- Shields a vibration sensor from hands and tools at the open side of an isolation deck. Air must still pass, and the sensor must stay in sight.
- The sensor hangs on two M6 screws from the flat underside of the deck's upper plate, with a gap of 2 mm over a pad 70 mm square.
- One guard must suit three sensor positions. From one datum on that underside, x along the guard, the two M6 screws stand at x 94, y ±20; at x 98, y -24 and 16; or at x 107, y -16 and 24.
- The sensors are 106 mm wide in y, centred between their screws. In x they lie between 41 and 151. They reach down to 124 mm below the plate.
- A cable plug, 11 mm across, leaves sideways at x 136 to 140, 77 mm below the plate.
- The gap under the plate is 126 mm high and may close by 1.5 mm.
- ISO class 3 room. 150 a year.

The sensor's own screws can hold the guard, so it needs none. Its top is a flat 2 mm sheet with two slots of 20 x 15 mm. They take an M6 screw in all three positions with 0.5 mm to spare, so one part serves six places.

Two wings and a back are folded down from the top. The wings stand 122 mm apart inside, which leaves 4 mm beside a sensor that sits 4 mm off centre. They hang 107 mm deep over their whole length, 19 mm clear of the lower plate.

Wings that slope up to the open end would let the cable plug out under their edge, but would leave the lower part of the sensor bare to hands and tools. The sensor reaches 124 mm down, and such wings only 101 mm at its one end and 54 mm at the other. So the wings keep their depth, and each has a notch for the plug, open below, from x 123 to 153 and up to 62 mm under the plate. That leaves 7.5 mm beside the plug and 9.5 mm above it.

Three places stay open. The end across from the back has no wall, so a hand or tool that reaches at least 49 mm in between the wings meets the sensor's whole end. The plug can leave on either side, so both wings are notched, and the notch without a plug bares up to 28 x 45 mm of the sensor's side. The sensor's lowest 17 mm also show in the gap under the wings.

Each wing has 19 diamond openings for air and sight, with strips about 9 mm wide between them. The sheet round the notch is left whole.

DC01 folds easily with an inner radius equal to its thickness. Slits of 0.5 mm part the back from the wings, so nothing is welded. The blank is laser-cut, folded and tumbled to take off the many burrs, then nickel plated against rust.

The model, in build123d:

```python
"""Lattice guard. One sheet: a top that its sensor clamps to the carrier plate, two pierced wings and a back."""

from build123d import *

UP = (0, 0, 1)
EAST = (1, 0, 0)
REAR = (0, 1, 0)
CUT = Mode.SUBTRACT


def both(*values):
    return [side * v for v in values for side in (-1, 1)]


def grid(*axes):
    xs, ys, zs = (a if isinstance(a, (list, tuple)) else [a] for a in axes)
    return [(x, y, z) for x in xs for y in ys for z in zs]


CLEAR = {3: 3.4, 4: 4.5, 5: 5.5, 6: 6.6, 8: 9, 10: 11, 12: 13.5, 16: 17.5}
GUARD_L, GUARD_W, GUARD_H, GUARD_T, LATTICE, DIAMOND = 200, 126, 107, 2, 31, 13
LATTICE_FROM, LATTICE_ROWS = (35, -26), 5
NOTCH_X, NOTCH_Z, NOTCH_RIM = (123, 153), -62, 18  # for the sensor's plug; the diamonds' middles stay outside the rim
GUARD_EDGE = ((NOTCH_X[0], -GUARD_H, 5), (NOTCH_X[0], NOTCH_Z, 5), (NOTCH_X[1], NOTCH_Z, 5), (NOTCH_X[1], -GUARD_H, 5), (GUARD_L, -GUARD_H, 10))
SENSOR_SCREWS = grid(0, both(20), -110)  # up through the sensor
GUARD_SLOTS, GUARD_SLOT = [(100.5, y, 0) for _, y, _ in SENSOR_SCREWS], (20, 15)  # one pair for the screws of all three sensors


def block(x, y, z, mode=Mode.ADD):
    with Locations((sum(x) / 2, sum(y) / 2, sum(z) / 2)):
        Box(abs(x[1] - x[0]), abs(y[1] - y[0]), abs(z[1] - z[0]), mode=mode)


def outline(*corners):
    """A sketch through (u, v) or (u, v, radius)."""
    turn = sum(a[0] * b[1] - b[0] * a[1] for a, b in zip(corners, corners[1:] + corners[:1]))
    with BuildSketch() as s:
        Polygon(*[c[:2] for c in corners][::1 if turn > 0 else -1], align=None)
        for u, v, r in (c for c in corners if len(c) == 3):
            fillet(s.vertices().sort_by_distance((u, v, 0))[0], r)
    return s.sketch


def rounded(w, h, r, *middles):
    with BuildSketch() as s:
        with Locations(*(middles or [(0, 0)])):
            RectangleRounded(w, h, r)
    return s.sketch


def mirrored(*corners):
    """The corners of one half, and their images across the v axis."""
    return (*corners, *[(-c[0], *c[1:]) for c in corners[::-1]])


def prism(sketch, axis, start, end, mode=Mode.ADD):
    """Extrudes along x (sketch in y, z), y (x, z) or z (x, y)."""
    plane, way = {"x": (Plane.YZ, EAST), "y": (Plane.XZ, REAR), "z": (Plane.XY, UP)}[axis]
    extrude(Pos(Vector(way) * start) * (plane * sketch), amount=end - start, dir=way, mode=mode)


t, w, bend = GUARD_T, GUARD_W / 2, 2 * GUARD_T
with BuildSketch() as diamonds:
    lattice = [(LATTICE_FROM[0] + LATTICE * (i + j % 2 / 2), LATTICE_FROM[1] - LATTICE * j / 2) for j in range(LATTICE_ROWS) for i in range(LATTICE_ROWS)]
    with Locations(*[(x, z) for x, z in lattice if z > NOTCH_Z + NOTCH_RIM or not NOTCH_X[0] - NOTCH_RIM < x < NOTCH_X[1] + NOTCH_RIM]):
        RectangleRounded(DIAMOND, DIAMOND, 1.5, rotation=45)
with BuildPart() as p:
    prism(outline(*mirrored((w, 0, bend), (w, -GUARD_H), (w - t, -GUARD_H), (w - t, -t, t))), "x", 0, GUARD_L)
    prism(outline((bend, 0), (bend, -bend - t), (0, -bend - t), (0, -GUARD_H), *GUARD_EDGE, (GUARD_L, 0)), "y", -w, w, Mode.INTERSECT)
    prism(outline((bend + t, 0), (0, 0, bend), (0, -GUARD_H), (t, -GUARD_H), (t, -t, t), (bend + t, -t)), "y", *both(w - bend))
    block((0, t), both(w - t - 0.5), (-GUARD_H, -bend - t))
    prism(diamonds.sketch, "y", -w, w, CUT)
    prism(rounded(*GUARD_SLOT, CLEAR[6] / 2, *GUARD_SLOTS), "z", -t, 0, CUT)

result = p.part
```
